In a servo motor fed with 200 V three-phase, this piece insulates one side of a coil from the steel of its slot and from the next coil, which shares that slot and may belong to another phase. Taking the motor's axis and the tooth's centre line as datums, the tooth's flank lies 3.1 mm off the line from 24.8 to 33.2 mm out, a flat yoke closes the slot at 33.2 mm, the tooth's tip slopes away at 25 degrees until it is 5 mm off the line, the neighbour's half begins at 15 degrees, and the rotor turns in a bore of 23.8 mm radius, which the piece must stay out of; the slot's corners have 0.5 mm radius. The steel is 44.8 mm long, and end insulators leave 1.7 mm of depth for the piece beyond each end; it runs at about 105 °C, and 1.44 million are needed a year.

Every tenth of a millimetre here is taken from the copper, so I use film: PET with aramid faces, 0.2 mm thick, which stands the voltage and 105 °C.

One strip does the whole job. It starts under the tooth's tip, runs up the flank and across the yoke, and comes back along the 15 degree line as a flap that parts the two coils. The flap stays 0.03 mm on its own side of that line, so that two neighbours fit back to back. It is left open while the coil is wound and then folded in.

The strip is 47.8 mm long and stands 1.5 mm past the steel at each end. That lengthens the path from wire to iron and still leaves 0.2 mm in the end insulators.

It is cut from the roll and creased over a mandrel, with bends of 0.5 mm radius to match the slot's corners.

CAD program (build123d, mm):

```python
"""Slot liner. Creased film that goes all round one side of a coil; the flap is folded in after winding."""

import math
from build123d import *

TEETH = 12
SHEETS, SHEET = 128, 0.35
STACK = SHEETS * SHEET
TOOTH_W, YOKE_X, NECK_X, SLOT_R = 6.2, 33.2, 24.8, 0.5
TIP_SLOPE = 25
LINER_T, LINER_TIP, LINER_FLAP_X, LINER_PLAY = 0.2, 2.95, 23.3, 0.03
LINER_LAP = 1.5
LINER_L = STACK + 2 * LINER_LAP


def tan(degrees):
    return math.tan(math.radians(degrees))


def polar(r, degrees):
    return r * math.cos(math.radians(degrees)), r * math.sin(math.radians(degrees))


def liner_path():
    """The liner's outside: the flap between two phases, the yoke, the tooth's flank and its tip."""
    y, flap = TOOTH_W / 2, lambda x: (x, x * tan(180 / TEETH) - LINER_PLAY)
    tip = Vector(NECK_X, y) + Vector(*polar(LINER_TIP, 90 + TIP_SLOPE))
    return [flap(LINER_FLAP_X), flap(YOKE_X), (YOKE_X, y), (NECK_X, y), (tip.X, tip.Y)]


with BuildPart() as liner:
    with BuildSketch():
        with BuildLine() as section:
            FilletPolyline(*liner_path(), radius=SLOT_R)
            offset(section.wire(), LINER_T, side=Side.LEFT)
        make_face()
    extrude(amount=LINER_L / 2, both=True)

result = liner.part
```
